Design the piece that rests on the filter in a band wrench and carries the lever's pivot.

Take the centre of an 82.5 mm can as datum. A stainless band, 0.5 mm thick and 25.4 mm wide, lies between can and shoe, and its end must be fixed to the shoe. The pivot pin lies 54.25 mm from the datum, parallel to the can's axis. It is 6 mm thick, enters from one side and steps down to 4.7 mm at the far side, where it is rolled over; its length will suit your part. The lever on it is 25 mm wide over its cheeks, with a nose of 6.5 mm radius, and swings through more than 95°.

The pin presses toward the can with up to 2.1 kN. One side can take up to 1.2 kN, when the handle is angled sideways. On 73 mm cans the band's free end passes close over the shoe's edge on the handle's side. The tool gets oily. Yearly need: 100,000.

The band has to be welded on and the ears are loaded hard, so I choose S500MC, a weldable steel that has its strength as rolled, and don't harden it. A 2.5 mm blank is curved to R41.75, the largest can plus the band, over 72°. Four small projections on the inside concentrate the welding current. They sit between the ears and on toward the tail, where the can presses the band home.

Two ears are raised from the edges, 27.2 mm apart, so that the 25 mm lever has 1.1 mm each side to clear their bends. Slots 2.5 mm wide beside each ear keep the bend from tearing the plate. The holes are 6.3 mm in the near ear and 4.9 mm in the far one, pierced after bending so that they line up. Bearing pressure in the far ear is 1200 / (4.7 × 2.5) = 102 MPa; the ear's root is the weaker place. There the load acts 5 mm outside the start of the bend, on a section 13 mm wide: 1200 × 5 / (13 × 2.5² / 6) = 443 MPa. S355 yields at 355 MPa, 88 MPa too little, so a hard pull with the handle angled could bend an ear made of it. S500MC yields at 500 MPa, 13% above the stress, and still takes the ears' bend of 3.75 mm inside radius cold.

The tail is bevelled 1 mm deep to let the band pass.

CAD program (OpenSCAD, mm):

```openscad
// Shoe. About its centre of curvature, ears along +Y, tail toward +X.

$fn = 96;
ARC_FN = 360; // for the large radii
EPS = 0.01;

SHEET = 2.5; // shoe and lever
PIN_D = 6;
PLAY = 0.3;
RIVET_FIT = 0.2;
BAND_W = 25.4;
BAND_T = 0.5;
SHOE_R = 82.5 / 2; // the largest spin-on filter can of the class
SHOE_ARC = 72;
SHOE_CORNER = 0.6;
BEVEL_L = 3; // coined on the tail, which the band's free end passes on the smallest can
BEVEL_H = 1;
PIPS_AT = [6, 20]; // weld projections, in degrees from the ears toward the tail
PIP_PITCH = 10.5;
PIP_D = 2.5;
PIP_H = 0.4;
EAR_H = 10;
EAR_R = 6.5;
EAR_BEND = 1.5 * SHEET; // the ear's root needs the yield strength of S500MC
SIDE_PLAY = 1.1; // from each ear to the lever, which has to clear the ear's bend
RELIEF_W = 2.5;
RELIEF_L = 3;
CHEEK_GAP = 20;
TENON_D = 4.7; // the pins are clinched against a shoulder, so that their joints stay free
HOLE_R = (PIN_D + PLAY) / 2;
TENON_HOLE_R = (TENON_D + RIVET_FIT) / 2;
CHEEK_Z = CHEEK_GAP / 2 + SHEET;
EAR_Z = CHEEK_Z + SIDE_PLAY + SHEET;
SHOE_IN = SHOE_R + BAND_T;
SHOE_OUT = SHOE_IN + SHEET;
TAIL = 90 - SHOE_ARC / 2;
FORM_ARC = 30; // spans the width of the ears

// The room between the shoe's ears and over its back, grown by wall.
module shoe_form(wall) {
    bend = EAR_BEND + wall;
    rotate([0, 0, 90 - FORM_ARC / 2])
        rotate_extrude(angle = FORM_ARC, $fn = ARC_FN)
            translate([SHOE_OUT - wall + SHOE_R / 2, 0])
                offset(r = bend, $fn = 96)
                    square([SHOE_R - 2 * bend, 2 * (EAR_Z - SHEET + wall - bend)], center = true);
}

// Four low cones that point inward from that radius of the shoe.
module pips(radius) {
    for (angle = PIPS_AT, side = [-1, 1])
        rotate([0, 0, 90 - angle])
            translate([radius, 0, side * PIP_PITCH / 2])
                rotate([0, 90, 0])
                    cylinder(h = 2 * PIP_H, r1 = PIP_D / 2 - PIP_H, r2 = PIP_D / 2 + PIP_H, center = true);
}

module ears() {
    difference() {
        intersection() {
            shoe_form(SHEET);
            linear_extrude(2 * (EAR_Z + EPS), center = true)
                hull()
                    for (end = [-1, 1])
                        translate([0, SHOE_OUT + end * EAR_H])
                            circle(EAR_R);
        }
        shoe_form(0);
    }
}

// What rounds the corners of toe and tail.
module corners() {
    for (toe = [0, 1], side = [0, 1])
        mirror([toe, 0, 0])
            mirror([0, 0, side])
                rotate([0, 0, TAIL])
                    translate([SHOE_IN - SHEET / 2, SHOE_CORNER, BAND_W / 2 - SHOE_CORNER])
                        rotate([90, 0, 90])
                            linear_extrude(2 * SHEET)
                                difference() {
                                    translate([-SHOE_CORNER - EPS, 0])
                                        square(SHOE_CORNER + EPS);
                                    circle(SHOE_CORNER);
                                }
}

// toe and tail, which reach by EPS into the ears' root, but not under its bend
module strip() {
    difference() {
        rotate([0, 0, TAIL])
            rotate_extrude(angle = SHOE_ARC, $fn = ARC_FN)
                translate([SHOE_IN, -BAND_W / 2])
                    square([SHEET, BAND_W]);
        corners();
        cube([2 * (EAR_R - EPS), 3 * SHOE_OUT, 2 * BAND_W], center = true);
        difference() {
            cube([2 * EAR_R, 3 * SHOE_OUT, 2 * BAND_W], center = true);
            shoe_form(SHEET + EPS);
        }
    }
}

// bend reliefs, whose straight part also clears the strip's reach into the ears
module reliefs() {
    for (x = [-1, 1], z = [-1, 1])
        translate([x * (EAR_R + RELIEF_W / 2), 0, z * BAND_W / 2])
            rotate([-90, 0, 0])
                linear_extrude(SHOE_OUT) {
                    hull()
                        for (end = [-1, 1])
                            translate([0, end * (RELIEF_L - RELIEF_W / 2)])
                                circle(d = RELIEF_W);
                    translate([-x * 2 * EPS, 0])
                        square([RELIEF_W, 2 * RELIEF_L - RELIEF_W + 4 * EPS], center = true);
                }
}

// shank in the near ear, tenon in the far one
module pin_holes() {
    translate([0, SHOE_OUT + EAR_H, 0]) {
        cylinder(h = EAR_Z + EPS, r = HOLE_R);
        translate([0, 0, -EAR_Z - EPS])
            cylinder(h = EAR_Z + 2 * EPS, r = TENON_HOLE_R);
    }
}

// What the punch sinks into the shoe's back: the tail's bevel, and the dimples that raise the projections.
module bevel() {
    rotate([0, 0, TAIL])
        translate([SHOE_OUT, 0, 0])
            linear_extrude(2 * EAR_Z, center = true)
                polygon([[BEVEL_H, -BEVEL_L], [-2 * BEVEL_H, -BEVEL_L], [0, BEVEL_L]]);
}

module shoe() {
    difference() {
        union() {
            ears();
            difference() {
                strip();
                reliefs();
            }
        }
        pin_holes();
        bevel();
        pips(SHOE_OUT);
    }
    pips(SHOE_IN); // they melt into the band as it is welded
}

shoe();
```
